Behind each row of eight battery cells lies earthed steel, and the cells' cans can be 57.6 V away from it. Please design the sheet that keeps them apart.

Take the middle of the row, on the cells' back faces, as datum. The row is 527.4 mm long and 280 high. The sheet lies between the cells and two foam pads, each 470 long and 30 high, centred 123 above and below the middle. 

At each end a steel flange begins 237.9 from the middle, with a cut edge, 2.2 mm behind the cells. From 260.9 outward it bends toward the cells with a 6 mm inside radius; that bend gets its own insulating tape. Steel shelves above and below leave a height from -141 to +142.7.

A row weighs 25.6 kg and lies on this sheet during assembly. Transport shocks reach 15 g. We need 4,000 a year.

G10 laminate 1 mm thick, routed in stacks to a plain rectangle of 521.8 x 278 mm. A laser would char the edges, and char conducts.

The ends settle the material. The foam pads stop 235 mm from the middle, and the sheet runs on for another 25.9 mm over the steel flanges. A soft film could be pushed there onto the flange's cut edge. A stiff glass-epoxy sheet bridges it, and at 1 mm it leaves 1.2 mm of air to the steel.

The length ends exactly where the flange starts to bend, 260.9 mm from the middle. A longer sheet would run toward the rising steel; the tape covers that zone.

The height leaves 2 mm to the shelf below and 3.7 mm above, so the sheet drops in without trimming.

Under a 15 g shock to the rear the row presses with 25.6 x 147 = 3.8 kN. Over the two pads' 28,200 mm² that is 0.13 MPa, which is nothing for the laminate.

The part in FreeCAD (millimetres):

```python
"""Back liner. It lies between the cells and the foam pads, and reaches out over the steel flange at each end. Origin: the middle of the row, on the cells' back faces; z points away from the cells."""

import FreeCAD as App
import Part
from FreeCAD import Vector

CELL_T = 64
CELL_L = 280
COLUMNS = 8
SEPARATOR_T = 0.5
SWELL_SET = 1.7
LINER_T = 1
SHIM_T = 1  # each row is gauged, and takes from none to six shims for cells 0.5 thick or thin
PITCH = CELL_T + SEPARATOR_T + SWELL_SET  # of the cells
ROW_L = COLUMNS * PITCH + SEPARATOR_T + SWELL_SET
BAY_L = ROW_L + 2 * SHIM_T
length = BAY_L - 12
width = CELL_L - 2
t = LINER_T
corner = 2

blank = Part.makeBox(length, width, t, Vector(-length / 2, -width / 2, 0))
upright = [e for e in blank.Edges if e.BoundBox.ZLength > t / 2]
blank = blank.makeFillet(corner, upright)

result = blank
Part.show(result)
```
